- Job: closes the rear of a servo motor's stator and carries its rear bearing sleeve, power socket and cap.
- Datum: the stack's rear face, z = 0, rearward positive. Angles run counter-clockwise from the right, seen from the rear.
- Stack: octagon, 128 across flats. On a 129 circle: 4 mm dowels at 22.5 and 202.5 degrees and a 4 mm earthing pin at 112.5, all 8 deep.
- Four M5 bolts on that circle, from 67.5 degrees, end at z = 49.5 and pull 5 kN each.
- Coil ends reach radius 57 and z = 26; leads reach z = 56.
- A 79 mm rotor enters from behind.
- Sleeve: 82 mm spigot, face at z = 67, four M4 on a 91 circle from 22.5 degrees; 250 N across. Its flange is 100 across, with a notch at 90 degrees for the sensor leads.
- Cap: same face, four M4 on the 129 circle from 22.5 degrees.
- Socket: facing up at z = 42, seat 76 above the axis, 35 square, M3 at 27 spacing, 25 mm barrel.
- An M4 earth screw inside; two 1 mm sensor leads pass rearward.
- 10,000 a year.

A deep cup with a pad on its side suits die casting in A380, with a slide for the pad. I part the tool through the pad at z = 42. The octagon tapers from there to both ends and is 129.2 mm across at its widest.

The inside is a 121 mm round room for the coil ends and leads, which leaves 3.5 mm at the flats. The rear wall is 5 mm thick and has an 82 mm turned bore, so the 79 mm rotor passes with 1.5 mm all round. Bosses on the wall's inside make the sleeve's M4 threads 9 mm deep.

The tie bolts need long threads in aluminium. Their holes are tapped for the last 12 mm and run out into notches in the corners, which let the tap through. Each bolt engages 9.5 mm. The earth screw has its own boss, and a 6 mm hole at radius 47 takes a grommet for the sensor leads. The boss reaches so far outward that its straight sides run into the room's wall. If it were 5 mm shorter, its round end would stand up to 0.35 mm clear of the wall, and the die steel in that slit would soon break.

CAD program (CadQuery, mm):

```python
"""Rear bracket. Z runs rearward from the motor's front flange face, so the stack's rear face, the brief's z = 0, is at z = 157 here; Y is up."""

import cadquery as cq
from math import cos, radians, sin, sqrt, tan

FLANGE = 130
STOCK = 0.5  # on the machined faces of the castings
LEAD_IN, BLEND = 0.5, 1
BODY, BODY_CORNER = 128, 3
SHEET_T, SHEETS = 0.5, 230
STACK_FRONT = 42
STACK_L = SHEETS * SHEET_T
STACK_REAR = STACK_FRONT + STACK_L
REAR_PARTING, REAR_END = 199, 224
BODY_DRAFT, OUTER_DRAFT, CORE_DRAFT = 0.8, 1.5, 2
REAR_WAIST = BODY + 2 * (REAR_PARTING - STACK_REAR) * tan(radians(BODY_DRAFT))
COIL_ROOM_D, ROOM_DRAFT = 121, 1
CORNER_CIRCLE = 129  # tie bolts, dowels and cap screws stand in the octagon's corners
TIE_ANGLE, DOWEL_ANGLE = 67.5, 22.5
TIE_D = 5
TIE_HOLE = 5.5
TIE_THREAD = 12
DOWEL_D = 4
DOWEL_DEPTH = 8
NOTCH_D, NOTCH_CIRCLE, NOTCH_Z = 16, 138, 209
REAR_WALL, REAR_BOSS_D, REAR_BOSS_Z = 5, 8, 215
SLEEVE_SPIGOT = 82
SLEEVE_CIRCLE = 91
SLEEVE_ANGLE = 22.5
EARTH_R, EARTH_ANGLE, EARTH_Z, EARTH_BOSS_D = 52, 157.5, 214, 10
EARTH_PIN_ANGLE = DOWEL_ANGLE + 90  # a spring pin in a free corner bites into the stack and the rear bracket
GROMMET_R = 47
GROMMET_D = 6
CAP_THREAD = 10
CAP_DEPTH = 13
POWER = dict(z=REAR_PARTING, top=76, flange=35, holes=27, way=27)
SHELL_CORNER = 4
PAD_THREAD, PAD_DEPTH = 7.5, 10
TAP_DRILL = {3: 2.5, 4: 3.3, 5: 4.2, 8: 6.8}
DRILL_POINT = 140


def slope(degrees):
    return tan(radians(degrees))


def polar(radius, degrees):
    return radius * cos(radians(degrees)), radius * sin(radians(degrees))


def ring_of(circle, start, count=4):
    """Evenly spaced places on a circle of that diameter."""
    return [polar(circle / 2, start + 360 / count * k) for k in range(count)]


def square_of(side):
    return ring_of(side * sqrt(2), 45)


def level(z):
    return cq.Workplane("XY", origin=(0, 0, z))


def pad_face(size, offset=0):
    """The top of a receptacle's pad, facing up."""
    return cq.Workplane(cq.Plane((0, size["top"] + offset, size["z"]), (1, 0, 0), (0, 1, 0)))


def turned(*corners):
    """A half section from (radius, z) corners, revolved about Z."""
    return cq.Workplane("XZ").polyline(corners).close().revolve(360, (0, 0, 0), (0, 1, 0))


def octagon(flats, corner=BODY_CORNER):
    return cq.Sketch().regularPolygon(flats / 2 / cos(radians(22.5)), 8, 22.5).vertices().fillet(corner)


def blind_hole(d, depth, thread=0, thread_depth=0):
    """A drilled hole down from z = 0, with its point and its thread, which is drawn plain."""
    mouth = [(thread / 2, 0), (thread / 2, -thread_depth), (d / 2, -thread_depth)] if thread else [(d / 2, 0)]
    return turned((0, 0), *mouth, (d / 2, -depth), (0, -depth - d / 2 / slope(DRILL_POINT / 2)))


def tapped_hole(d, thread_depth, depth):
    return blind_hole(TAP_DRILL[d], depth, d, thread_depth)


def dowel_hole():
    return blind_hole(DOWEL_D, DOWEL_DEPTH + 1)


def holes_at(plane, places, hole):
    """Copies of a hole, down from the places on a workplane."""
    return plane.pushPoints(places).eachpoint(lambda place: hole.val().moved(place), True)


def from_front(points):
    """Places turned over, for holes that run rearward."""
    return [cq.Location((x, y, 0), (1, 0, 0), 180) for x, y in points]


def power_way():
    """The cored way for the power receptacle and its leads, down through the pad."""
    mouth, depth = POWER["way"] / 2, POWER["top"] - COIL_ROOM_D / 2 + 7
    return pad_face(POWER, STOCK).circle(mouth).extrude(-depth, taper=CORE_DRAFT)


def cast_rear_bracket():
    """The die casting, parted through the pad; a slide cores the pad."""
    room, bore, draft = COIL_ROOM_D / 2, SLEEVE_SPIGOT / 2, slope(ROOM_DRAFT)
    front, end, wall = STACK_REAR - STOCK, REAR_END + STOCK, REAR_END - REAR_WALL
    waist = octagon(REAR_WAIST)
    half, crest = POWER["flange"] / 2, POWER["flange"] / 2 * (1 + slope(OUTER_DRAFT))
    bracket = (
        level(REAR_PARTING).placeSketch(waist).extrude(front - REAR_PARTING, taper=BODY_DRAFT)
        .union(level(REAR_PARTING).placeSketch(waist).extrude(end - REAR_PARTING, taper=OUTER_DRAFT))
    )
    pad = (
        cq.Sketch()
        .polygon([(-crest, 0), (-half, -half), (half, -half), (crest, 0), (half, half), (-half, half), (-crest, 0)])
        .vertices("<Y or >Y")
        .fillet(SHELL_CORNER)
    )
    bracket = (
        bracket.union(pad_face(POWER, STOCK).placeSketch(pad).extrude(room - POWER["top"]))
        # The seam between the pad and the body
        .edges(cq.selectors.BoxSelector(
            (-half - 2, room + 1.5, REAR_PARTING - half - 1),
            (half + 2, REAR_WAIST / 2 + 1, REAR_PARTING + half + 1),
            boundingbox=True,
        ))
        .fillet(BLEND)
    )
    bracket = bracket.cut(
        turned((0, front), (room, front), (room - (wall - front) * draft, wall), (0, wall))
        .faces(">Z").edges().fillet(2)
    )
    # Bosses for the sleeve's screws and the earth screw
    bracket = (
        bracket.union(
            level(wall).pushPoints(ring_of(SLEEVE_CIRCLE, SLEEVE_ANGLE))
            .circle(REAR_BOSS_D / 2)
            .extrude(REAR_BOSS_Z - wall, taper=2 * CORE_DRAFT)
        )
        .edges("%CIRCLE")
        .filter(lambda edge: abs(edge.Center().z - wall) < 0.001 and edge.radius() < REAR_BOSS_D)
        .fillet(0.8)
    )
    # The earth screw's boss runs into the room's wall, so that no slit parts them
    bracket = bracket.union(
        level(wall).pushPoints([polar(EARTH_R + EARTH_BOSS_D / 4, EARTH_ANGLE)])
        .slot2D(2 * EARTH_BOSS_D, EARTH_BOSS_D, EARTH_ANGLE)
        .extrude(EARTH_Z - wall, taper=2 * CORE_DRAFT)
    )
    bracket = bracket.cut(turned((0, REAR_BOSS_Z), (bore - STOCK - 0.3, REAR_BOSS_Z), (bore - 0.4, end), (0, end)))
    # Corner notches, in line with the tie bolts
    bracket = bracket.cut(
        level(end).pushPoints(ring_of(NOTCH_CIRCLE, TIE_ANGLE))
        .circle(NOTCH_D / 2)
        .extrude(NOTCH_Z - end, taper=CORE_DRAFT)
    )
    bracket = bracket.cut(
        level(end).pushPoints(ring_of(CORNER_CIRCLE, DOWEL_ANGLE))
        .circle(TAP_DRILL[4] / 2 - 0.05)
        .extrude(-CAP_THREAD, taper=CORE_DRAFT)
    )
    return bracket.cut(power_way())


bore = SLEEVE_SPIGOT / 2
bracket = cast_rear_bracket().intersect(
    cq.Workplane("XY", origin=(0, POWER["top"] - FLANGE, STACK_REAR))
    .box(2 * FLANGE, 2 * FLANGE, REAR_END - STACK_REAR, centered=(True, True, False))
)
bracket = bracket.cut(
    turned((0, REAR_BOSS_Z), (bore, REAR_BOSS_Z), (bore, REAR_END - LEAD_IN), (bore + LEAD_IN, REAR_END), (0, REAR_END))
)

# The tie bolts' threads run out into the notches
ties = ring_of(CORNER_CIRCLE, TIE_ANGLE)
bracket = (
    bracket
    .cut(holes_at(level(STACK_REAR), from_front(ties), blind_hole(TIE_HOLE, NOTCH_Z - TIE_THREAD - STACK_REAR)))
    .cut(level(STACK_REAR).pushPoints(ties).circle(TIE_D / 2).extrude(NOTCH_Z - STACK_REAR))
)
dowels = [*ring_of(CORNER_CIRCLE, DOWEL_ANGLE, 2), polar(CORNER_CIRCLE / 2, EARTH_PIN_ANGLE)]
bracket = bracket.cut(holes_at(level(STACK_REAR), from_front(dowels), dowel_hole()))

bracket = (
    bracket
    .cut(holes_at(level(REAR_END), ring_of(CORNER_CIRCLE, DOWEL_ANGLE), tapped_hole(4, CAP_THREAD, CAP_DEPTH)))
    .cut(level(REAR_END).pushPoints(ring_of(SLEEVE_CIRCLE, SLEEVE_ANGLE)).circle(4 / 2).extrude(REAR_BOSS_Z - REAR_END))
    .cut(level(REAR_END).pushPoints([polar(EARTH_R, EARTH_ANGLE)]).circle(4 / 2).extrude(EARTH_Z - REAR_END))
    .cut(level(REAR_END).pushPoints([(0, GROMMET_R)]).circle(GROMMET_D / 2).extrude(-REAR_WALL))
    .cut(holes_at(pad_face(POWER), square_of(POWER["holes"]), tapped_hole(3, PAD_THREAD, PAD_DEPTH)))
)

result = bracket
```
